Job: carry a gripper's turning head on the end of its 54 mm square body, and house the gears below. Datum: the lower joint face and the head's axis.

- Two 6802 bearings (15 × 24 × 5 mm), outer rings fixed, at heights 7 to 12 and 13 to 18.
- Above them turn a 28 mm flange (from 18.5), a 49 mm hub (from 20) and a 53 mm disc (from 22.5). Keep dust out without rubbing.
- Gears and the motors' plate fill the space up to 7. The plate hangs on M2.5 screws reaching 4.5 mm in, at (±5, ±14.6), and 2 mm dowels standing 3 mm up at (0, ±15), this pattern turned by 45°. Dowels within 0.02 mm of true place.
- Housing tongues: x to ±22.5, y from ±16 to ±24, 6.5 high, with conical seats in their x faces at y = ±19.2, height 3.35.
- A 4 × 10 mm sensor faces a magnet at radius 20.5, -30°, height 20.
- Load: 100 N axially, 20 mm off the axis. 1,000 a year.

Gear depth and smooth running both hang on the bearing seats, so they are turned in one chucking with the neck, on either side of a 1 mm shoulder. The seats are 23.99 mm for a light press. The shoulder takes the thrust: 100 N over π × 24 × 1 mm is 1.3 MPa. Its 20 mm lever adds 2 N·m, which the bearings, 6 mm apart from middle to middle, pass to their seats as two opposite side forces of 333 N: 2.8 MPa over 24 × 5 mm. Both are slight for 6061.

The material is 6061, anodised. The square, the chamber and the sides are milled. The chamber is 45.1 × 48.1 × 7 mm, which gives the tongues 0.05 mm a side and 0.5 mm above. M3 holes at height 3.5 pass through its 4.5 mm side walls. They sit 0.15 mm above the tongues' seats, so cone points pull the joint shut.

The plate's dowel holes stay 2 mm clear of the bearing seat.

The neck is bored in steps of 50 and 29 mm, so a 0.5 mm gap follows hub and flange round corners and dust has no straight way in. The sensor goes in from the chamber up to a 0.8 mm lip and looks through a 2.5 mm window.

The part in FreeCAD (millimetres):

```python
"""Cap."""

import FreeCAD as App
import Part
from FreeCAD import Vector
from math import cos, radians, sin


def polar(radius, angle):
    return radius * cos(radians(angle)), radius * sin(radians(angle))


def four(x, y):
    return [(x, y), (-x, y), (-x, -y), (x, -y)]


def two(x, y):
    return [(x, y), (-x, -y)]


def turned(points, angle):
    turn = App.Rotation(Vector(0, 0, 1), angle)
    return [tuple(turn.multVec(Vector(x, y, 0)))[:2] for x, y in points]


PITCH = {2: 0.4, 2.5: 0.45, 3: 0.5, 4: 0.7}
TAP_ROOM = 3  # pitches drilled beyond a blind thread
REAM_STOCK, REAM_ROOM = 0.2, 0.6  # a blind reamed hole is drilled so much smaller and deeper
DOWEL_HOLE = 2.02
EDGE, SMALL_LEAD = 0.3, 0.15  # broken edges and lead-ins
FIT = 0.1  # play of lips and tongues
GAP = 0.5  # between what turns and what stands
SIDE, CORNER = 54, 4
CAP_H = 18
NECK_H = 4
NECK_D = 53
STYLE_DEPTH, STYLE_R = 0.3, 3.5
BROW_W, BROW_H = 41, 12.5
TONGUE = (45, 48)
TONGUE_R = 3.5
CROSS_Y, CROSS_Z = 19.2, 3.5
CROSS_DEPTH = 5.5
MOTOR_ANGLE = 45
PILLAR_SCREWS, PILLAR_DOWELS = four(5, 14.6), two(0, 15)
DOWEL_DEPTH = 3
PLATE_THREAD_DEPTH = 5.5
CHAMBER_H = 7
MAIN_OD = 24
MAIN_W = 5
OUTER_SHOULDER = 22
MAIN_SEAT = MAIN_OD - 0.01
FLANGE_D = 28
INDEX_AT = polar(20.5, -30)
INDEX_D = 4
INDEX_WINDOW = 2.5
INDEX_LIP = 0.8
GLUE = 0.1
TABLE_HUB_D, TABLE_HUB_H = 49, 2.5  # runs inside the neck
NECK_TOP = CAP_H + NECK_H
NECK_FLOOR = NECK_TOP - TABLE_HUB_H
INDEX_FACE = NECK_FLOOR - INDEX_LIP


def top(points, z):
    """Places on a face that looks up."""
    return [App.Placement(Vector(x, y, z), App.Rotation()) for x, y in points]


def under(points, z):
    """Places on a face that looks down."""
    return [App.Placement(Vector(x, y, z), App.Rotation(Vector(1, 0, 0), 180)) for x, y in points]


def side_face(angle, distance=SIDE / 2):
    """An upright face that looks along the angle: x runs across it and y up."""
    x, y = polar(distance, angle)
    turn = App.Rotation(Vector(0, 0, 1), angle + 90) * App.Rotation(Vector(1, 0, 0), 90)
    return App.Placement(Vector(x, y, 0), turn)


def edges_at(shape, z):
    """Edges whose centre lies at a height."""
    return [e for e in shape.Edges if abs(e.CenterOfMass.z - z) < 0.001]


def rounded_box(length, width, height, radius):
    """A box that stands on the origin, with its upright edges rounded."""
    box = Part.makeBox(length, width, height, Vector(-length / 2, -width / 2, 0))
    return box.makeFillet(radius, edges_at(box, height / 2))


def bored(part, places, d, depth, lead=0):
    for place in places:
        hole = Part.makeCylinder(d / 2, depth, Vector(0, 0, -depth))
        part = part.cut(hole.transformed(place.toMatrix()))
        if lead:
            cone = Part.makeCone(d / 2, d / 2 + lead, lead, Vector(0, 0, -lead))
            part = part.cut(cone.transformed(place.toMatrix()))
    return part


def tapped(part, places, d, depth):
    part = bored(part, places, d, depth)
    return bored(part, places, d - PITCH[d], depth + TAP_ROOM * PITCH[d])


def reamed(part, places, d, depth, lead=EDGE):
    part = bored(part, places, d, depth, lead)
    return bored(part, places, round(d - REAM_STOCK, 1), depth + REAM_ROOM)


cap = rounded_box(SIDE, SIDE, CAP_H, CORNER)
cap = cap.makeChamfer(EDGE, edges_at(cap, 0) + edges_at(cap, CAP_H))
neck = Part.makeCylinder(NECK_D / 2, NECK_H, Vector(0, 0, CAP_H))
neck = neck.makeChamfer(EDGE, edges_at(neck, NECK_TOP))
cap = cap.fuse(neck).removeSplitter()

# Shallow brows with sloping sides; the cutter stands proud of the face
brow = rounded_box(BROW_W, 2 * BROW_H, STYLE_DEPTH + 1, STYLE_R)
brow = brow.makeChamfer(STYLE_DEPTH, edges_at(brow, 0))
for angle in (0, 90, 180, 270):
    place = side_face(angle) * App.Placement(Vector(0, CAP_H, -STYLE_DEPTH), App.Rotation())
    cap = cap.cut(brow.transformed(place.toMatrix()))

# Gear chamber, which takes the housing's tongues
cap = cap.cut(rounded_box(TONGUE[0] + FIT, TONGUE[1] + FIT, CHAMBER_H, TONGUE_R + FIT / 2))
rim = [
    e for e in edges_at(cap, 0)
    if abs(e.CenterOfMass.x) < TONGUE[0] / 2 + FIT and abs(e.CenterOfMass.y) < TONGUE[1] / 2 + FIT
]
cap = cap.makeChamfer(EDGE, rim)

# Steps round turntable and flange; a bearing seat on each side of the shoulder
centre = [(0, 0)]
cap = bored(cap, top(centre, NECK_TOP), TABLE_HUB_D + 2 * GAP, TABLE_HUB_H)
cap = bored(cap, top(centre, NECK_FLOOR), FLANGE_D + 2 * GAP, NECK_FLOOR - CAP_H)
cap = bored(cap, top(centre, CAP_H), MAIN_SEAT, MAIN_W, EDGE)
cap = bored(cap, top(centre, CAP_H), OUTER_SHOULDER, CAP_H)
cap = bored(cap, under(centre, CHAMBER_H), MAIN_SEAT, MAIN_W, EDGE)
cap = tapped(cap, under(turned(PILLAR_SCREWS, MOTOR_ANGLE), CHAMBER_H), 2.5, PLATE_THREAD_DEPTH)
cap = reamed(cap, under(turned(PILLAR_DOWELS, MOTOR_ANGLE), CHAMBER_H), DOWEL_HOLE, DOWEL_DEPTH + GAP)

# The index sensor goes in from the chamber, up to a lip
cap = bored(cap, under([INDEX_AT], CHAMBER_H), INDEX_D + GLUE, INDEX_FACE - CHAMBER_H)
cap = bored(cap, top([INDEX_AT], NECK_FLOOR), INDEX_WINDOW, NECK_FLOOR)
cross = [
    side_face(a) * App.Placement(Vector(y, CROSS_Z, 0), App.Rotation())
    for a in (0, 180) for y in (-CROSS_Y, CROSS_Y)
]
cap = bored(cap, cross, 3, CROSS_DEPTH, SMALL_LEAD)

result = cap.removeSplitter()
Part.show(result)
```
